Over the motor of a small helicopter, one part must span two pylons, hold the mast's upper bearing and take the rotor's lift, up to 390 N. The datum is the mast's axis at the height of the pylons' tops. These are 44 mm wide and begin 53 mm to either side of the axis; they have M4 threads at x = −59 and 61, y = ±13, and 3 mm dowel holes at x = −64 and 61, y = 0. The bearing is 28 mm across and 7 mm high, its underside lies at height 0, and the 15 mm mast goes on upward through it. A motor fan turns 3 mm below the datum. A servo bracket stands on top with M3 screws at x = −31, y = ±5, on a face at height 5. Two cables rise from the front pylon at x = −67, y = ±16 in grommets 8.5 mm across, and stay there when the part is lifted off. Yearly need: 150.

Lift pulls this part upward in the middle, so it is a beam of 120 mm between its screws. I mill it from 6061-T6 as a 5 mm plate, with a 35 mm boss that rises to 10 mm round the bearing.

The seat is bored from below, 7 mm deep and 0.02 mm under size. The bearing then pushes against a 3 mm lip, and no screw or ring has to hold it there. The lip's 23 mm hole touches neither the mast nor the inner ring.

A window of 28 × 28 mm behind the bearing saves weight and leaves two rails 8 mm wide. The rear screws take 192 N, 38 mm from the window's far edge: 7.3 N m on a section modulus of 67 mm³, or at most 109 MPa. That is well under the alloy's yield.

Two pressed dowels put the bearing back in line after each removal, since the screws have play in 4.5 mm holes. The front corners are notched round the cables, so the bridge lifts off past them.

CAD program (build123d, mm):

```python
"""Bridge. Spans the motor from pylon to pylon, and takes the rotor's lift from the upper mast bearing.

z counts from the floor under the helicopter: the pylons' tops, height 0 in the brief, lie at z = 265.
"""

import math
from build123d import *

DOWEL_PRESS = 2.99
BAY_R = 5.5
FRONT_PYLON = (-75, -53)
MAST_BEARING = (15, 28, 7, 19.2)  # 6902: bore, outside, width, over the inner ring
BRIDGE_Z, BRIDGE_TOP, BRIDGE_Y, BRIDGE_END = 265, 270, 22, 70
BRIDGE_SCREWS = [(x, s * 13) for x in (-59, 61) for s in (-1, 1)]
BRIDGE_DOWELS = [(-64, 0), (61, 0)]
SERVO_Y = 16
SERVO_LEAD_X = -67
MOUNT_SCREWS = [(-31, -5), (-31, 5)]
SERVO_LEADS = [(SERVO_LEAD_X, -SERVO_Y), (SERVO_LEAD_X, SERVO_Y), (79, -21)]  # where their cables rise through deck and pylons
UP = (0, 0, 1)
DOWN = (0, 0, -1)
AFT = (1, 0, 0)
RIGHT = (0, 1, 0)
PRESS = 0.02
CUT = Mode.SUBTRACT


def facing(point, way, x=None):
    """The place at a point whose z runs along way."""
    return Location(Plane(origin=point, z_dir=way, x_dir=x))


def outline(points, r=0):
    """A polygon; a corner is rounded by its third number, or else by r."""
    with BuildSketch(mode=Mode.PRIVATE) as sketch:
        with BuildLine():
            Polyline([p[:2] for p in points], close=True)
        make_face()
        for p in points:
            if radius := p[2] if len(p) > 2 else r:
                fillet(sketch.vertices().sort_by_distance((p[0], p[1], 0))[0], radius)
    return sketch.sketch


def rects(spans, r=0):
    """Rectangles, each as (u0, u1, v0, v1)."""
    with BuildSketch(mode=Mode.PRIVATE) as sketch:
        for u0, u1, v0, v1 in spans:
            with Locations(((u0 + u1) / 2, (v0 + v1) / 2)):
                RectangleRounded(abs(u1 - u0), abs(v1 - v0), r) if r else Rectangle(abs(u1 - u0), abs(v1 - v0))
    return sketch.sketch


def discs(centres, d):
    with BuildSketch(mode=Mode.PRIVATE) as sketch:
        with Locations(*centres):
            Circle(d / 2)
    return sketch.sketch


def pad(axis, sketch, start, end, mode=Mode.ADD):
    """Extrudes a sketch along an axis. It is drawn in (y, z) for "x", in (x, z) for "y" and in (x, y) for "z"."""
    plane, way = {"x": (Plane.YZ.offset(start), AFT), "y": (Plane.XZ.offset(-start), RIGHT), "z": (Plane.XY.offset(start), UP)}[axis]
    extrude([face.moved(plane.location) for face in sketch.faces()], end - start, dir=way, mode=mode)


def holes(points, out, profile):
    """Cuts a hole of a profile of (radius, depth) at each point of a face that looks toward out."""
    tool = Solid.revolve(outline([(0, -profile[0][1]), *((r, -depth) for r, depth in profile)]).face().moved(Plane.XZ.location), 360, Axis.Z)
    add([tool.moved(facing(p, out)) for p in points], mode=CUT)


def bore(points, out, d, depth, lead=0):
    holes(points, out, [(d / 2 + lead, 0), *([(d / 2, lead)] if lead else []), (d / 2, depth), (0, depth)])


def at_z(points, z):
    return [(x, y, z) for x, y in points]


_, outside, width, _ = MAST_BEARING
with BuildPart() as bridge:
    pad("z", rects([(FRONT_PYLON[0], BRIDGE_END, -BRIDGE_Y, BRIDGE_Y)], 5), BRIDGE_Z, BRIDGE_TOP)
    pad("z", discs([(0, 0)], 35), BRIDGE_TOP, BRIDGE_Z + width + 3)
    pad("z", rects([(23, 51, -14, 14)], BAY_R), BRIDGE_Z, BRIDGE_TOP, CUT)
    bore([(0, 0, BRIDGE_Z)], DOWN, outside - PRESS, width, 0.4)
    bore([(0, 0, BRIDGE_Z)], DOWN, 23, width + 3)
    bore(at_z(BRIDGE_SCREWS, BRIDGE_TOP), UP, 4.5, 5)
    bore(at_z(MOUNT_SCREWS, BRIDGE_TOP), UP, 3, 5)
    bore(at_z(BRIDGE_DOWELS, BRIDGE_TOP), UP, DOWEL_PRESS, 5)
    # notched, so that it lifts off past the servos' leads
    pad("z", rects([(x - 20, x + 4.6, y - math.copysign(4.6, y), 3 * y) for x, y in SERVO_LEADS[:2]], 4.6), BRIDGE_Z, BRIDGE_TOP, CUT)

result = bridge.part
```
